- Closes the gear room of a robot's hollow base reducer and carries its motor's mounting flange.
- Datum: the rear face of the reducer's case flange, on the reducer's axis; heights run towards the motor.
- Reducer: body 190 mm, ending at 26; flange 254 mm with sixteen M10 screws on 233 mm, which pass on into the robot's head. The line from the axis to the motor runs midway between two of them.
- Head: seat at 14, bore 208 mm.
- A 120 mm gear turns inside, its top at 40. A fixed 50 mm cable pipe runs up the middle, with a 50 x 65 x 8 lip seal.
- Motor flange: underside at 59, centred 76.5 mm off the axis. Four M6 on a 37 mm radius, at ±30 and ±105 degrees from the line to the pipe; two 5 mm dowels at ±68. A 40 mm gear hub passes through.
- Reducer torque: 2,430 N m peak. Filled with soft grease.
- 400 a year.

The piece is a shallow iron cup between three concentric fits, so it is cast in grey iron and turned all over. The fits then run true to each other, and iron holds the small threads well.

Its 14 mm flange is clamped between reducer and head by the sixteen M10 screws. At peak torque each joint face passes 2,430/0.1165 = 21 kN, or 1.3 kN a screw. The 190 mm bore centres on the reducer, and the outside is 0.12 mm under the head's 208 mm bore.

The floor starts 2 mm above the gear and is 17 mm thick. The M6 holes for the motor flange end about 3 mm short of the grease, so they can't leak. The lip seal sits in the floor from below, and the hole above it clears the pipe by 1 mm. A 42 mm hole lets the motor's gear hub through, so the motor can be lifted out with its gear. An M10 x 1 port with a 6 mm way takes grease in.

CAD program (build123d, mm):

```python
"""Motor base of the S axis, on which the robot turns. Its z starts at the reducer's output face, 41 mm below the brief's datum, and the motor stands toward -x."""

from collections import namedtuple
from math import acos, atan2, cos, dist, pi, radians, sin, tan
from build123d import *

LEAD_IN = 0.5
PITCH = {3: 0.5, 4: 0.7, 5: 0.8, 6: 1, 8: 1.25, 10: 1.5, 12: 1.75, 16: 2}
CLEAR = {3: 3.4, 4: 4.5, 5: 5.5, 6: 6.6, 8: 9, 10: 11, 12: 13.5, 16: 18}
FINE = {8: 1, 10: 1, 12: 1.5, 16: 1.5, 25: 1.5}
POINT = 140  # drill point
WIDE_PLAY = 0.12
Cycloid = namedtuple("Cycloid", "carrier body flange pcd bolt bolts outer inner screw cup")
BIG_RV = Cycloid(164, 190, 254, 233, 10, 16, 138, 92, 12, 208)  # the base reducer
RV_BACK = 41
RV_LENGTH = 67
BASE_SEAT, BASE_FLOOR, BASE_FACE = 55, 70, 95  # back of the flange; the other two are the floor and motor face of the robot's other motor bases, and this one has S_FLOOR and S_TOP
INPUT_HUB, INPUT_SEAL = 40, (55, 8)
PIPE_D = 50
PIPE_SEAL = (65, 8)
CENTRE_MODULE, CENTRE_TEETH, INPUT_TEETH = 1.5, 80, 22
S_OFFSET = CENTRE_MODULE * (CENTRE_TEETH + INPUT_TEETH) / 2
S_FLOOR = 83
S_TOP = 100
Servo = namedtuple("Servo", "flange spigot pcd bolt shaft reach stator brake encoder")
S_SERVO = Servo(100, 95, 115, 6, 24, 40, 165, 46, 34)  # 2.5 kW


def up(x, y, z):
    return Pos(x, y, z)


def ring(place, pcd, count, start=0):
    return [place * Rot(0, 0, start + 360 * k / count) * Pos(pcd / 2, 0, 0) for k in range(count)]


def arcs_of(circles):
    """For each circle the start, middle and end of its arc in a band laid round all of them."""
    pairs = zip(circles, circles[1:] + circles[:1])
    normals = [atan2(b[1] - a[1], b[0] - a[0]) - acos((a[2] - b[2]) / dist(a[:2], b[:2])) for a, b in pairs]
    arcs = []
    for (u, v, r), first, last in zip(circles, normals[-1:] + normals, normals):
        sweep = (last - first) % (2 * pi) if r > 0 else -((first - last) % (2 * pi))
        arcs.append([(u + r * cos(first + sweep * k), v + r * sin(first + sweep * k)) for k in (0, 0.5, 1)])
    return arcs


def band(circles, plane=Plane.XY):
    """The wire of straight lines and arcs round the circles."""
    if len(circles) == 1:
        (u, v, r), = circles
        return Wire.make_circle(r, plane.shift_origin(plane.from_local_coords((u, v))))
    arcs = [[plane.from_local_coords(p) for p in arc] for arc in arcs_of(circles)]
    return Wire([e for a, b in zip(arcs, arcs[1:] + arcs) for e in (Edge.make_three_point_arc(*a), Edge.make_line(a[2], b[0]))])


def level(z):
    return Plane.XY.offset(z)


def profile(*points):
    """Half a section about the z axis, from (r, z) or (r, z, chamfer)."""
    return Face(Wire.make_polygon([(r, 0, z) for r, z in chamfered(points)]))


def chamfered(points):
    out = []
    for a, p, b in zip(points[-1:] + points, points, points[1:] + points):
        out += [tuple(p[k] + (q[k] - p[k]) * p[2] / dist(p[:2], q[:2]) for k in (0, 1)) for q in (a, b)] if len(p) > 2 else [p]
    return out


def spun(*points):
    return Solid.revolve(profile(*points), 360, Axis.Z)


Cut = namedtuple("Cut", "kind places size depth")


def pitch_of(kind, d):
    return (FINE if kind == "fine" else PITCH)[d]


def tap_drill(kind, d, depth):
    return d - pitch_of(kind, d), depth + 3 * pitch_of(kind, d)


def drill_shape(d, depth):
    return [(d / 2, -depth), (0, -depth - d / 2 / tan(radians(POINT / 2)))]


def cutter(cut):
    kind, _, d, depth = cut
    if kind in ("face", "pocket"):
        return Solid.extrude(Face(band(d, level(0 if kind == "face" else -depth))), (0, 0, depth + (kind == "pocket")))
    if kind in ("tap", "fine"):
        core, deep = tap_drill(kind, d, depth)
        return spun((0, 0), (d / 2, 0), (d / 2, -depth), (core / 2, -depth), *drill_shape(core, deep))
    if kind == "seat":
        return spun((0, 0), (d / 2 + LEAD_IN, 0), (d / 2, -LEAD_IN), (d / 2, -depth), (0, -depth))
    if kind == "sink":
        return spun((0, 0), (1.15 * d, 0), (CLEAR[d] / 2, CLEAR[d] / 2 - 1.15 * d), *drill_shape(CLEAR[d], depth))
    if kind == "ream":
        return spun((0, 0), (d / 2, 0), (d / 2, -depth), (d / 2 - 0.1, -depth), *drill_shape(d - 0.2, depth + 1))
    return spun((0, 0), (d / 2, 0), *(drill_shape(d, depth) if kind in ("drill", "fit") else [(d / 2, -depth), (0, -depth)]))


def machine(cuts):
    """Takes the features from the part that is being built."""
    tools = [(cutter(cut), cut.places) for cut in cuts.values()]
    add([tool.moved(place) for tool, places in tools for place in places], mode=Mode.SUBTRACT)


S_MOTOR = up(-S_OFFSET, 0, S_TOP)  # the motor flange, in the S drive


def case_ring(rv, place):
    return ring(place, rv.pcd, rv.bolts, 180 / rv.bolts)


C = LEAD_IN


def motor_base_section(rv, servo):
    cup, seal = (rv.cup - WIDE_PLAY) / 2, INPUT_SEAL[0] / 2
    return [(rv.body / 2, RV_BACK, C), (rv.flange / 2, RV_BACK, 1), (rv.flange / 2, BASE_SEAT, C), (cup, BASE_SEAT), (cup, BASE_FACE, 1), (servo.spigot / 2, BASE_FACE, C),
            (servo.spigot / 2, BASE_FACE - 6), (24, BASE_FACE - 6), (24, BASE_FLOOR + INPUT_SEAL[1]), (seal, BASE_FLOOR + INPUT_SEAL[1]), (seal, BASE_FLOOR, C), (rv.body / 2, BASE_FLOOR)]


def grease_ports(rv, servo):
    """Those of the robot's other motor bases; this one has a single port, S_PORT."""
    return ring(up(0, 0, BASE_FACE), (servo.flange + rv.cup) / 2 - 3, 2, 90 * (rv is BIG_RV))


def motor_base_cuts(rv, servo):
    return {"case screws": Cut("drill", case_ring(rv, up(0, 0, BASE_SEAT)), CLEAR[rv.bolt], BASE_SEAT - RV_BACK + 1),
            "motor screws": Cut("tap", ring(up(0, 0, BASE_FACE), servo.pcd, 4, 45), servo.bolt, 15),
            "grease ports": Cut("fine", grease_ports(rv, servo), 10, 10),
            "grease ways": Cut("drill", grease_ports(rv, servo), 6, BASE_FACE - BASE_FLOOR + 1),
            "weep groove": Cut("pocket", [up(0, 0, BASE_FACE) * Rot(0, 0, -70)], [(22, 0, 3.5), (servo.flange / 2 + 9, 0, 3.5)], 8)}  # of all these, this base has only the case screws


S_BASE = [*motor_base_section(BIG_RV, S_SERVO)[:4], ((BIG_RV.cup - WIDE_PLAY) / 2, S_TOP, 1), (PIPE_D / 2 + 1, S_TOP, C), (PIPE_D / 2 + 1, S_FLOOR + PIPE_SEAL[1]),
          (PIPE_SEAL[0] / 2, S_FLOOR + PIPE_SEAL[1]), (PIPE_SEAL[0] / 2, S_FLOOR, C), (BIG_RV.body / 2, S_FLOOR)]
S_FLANGE_SCREWS, S_FLANGE_DOWELS = ([Rot(0, 0, way * angle) * Pos(37, 0, 0) for angle in angles for way in (1, -1)] for angles in ((30, 105), (68,)))
S_PORT = up(-10, 70, S_TOP)
S_BASE_CUTS = {"input way": Cut("flat", [S_MOTOR], INPUT_HUB + 2, S_TOP - RV_LENGTH),
               "flange screws": Cut("tap", [S_MOTOR * p for p in S_FLANGE_SCREWS], 6, 10),
               "flange dowels": Cut("ream", [S_MOTOR * p for p in S_FLANGE_DOWELS], 5, 6),
               "case screws": motor_base_cuts(BIG_RV, S_SERVO)["case screws"],
               "grease port": Cut("fine", [S_PORT], 10, 10),
               "grease way": Cut("drill", [S_PORT], 6, S_TOP - S_FLOOR + 1)}
section = S_BASE
cuts = S_BASE_CUTS

with BuildPart() as piece:
    revolve(profile(*section), Axis.Z)
    if cuts:
        machine(cuts)

result = piece.part
```
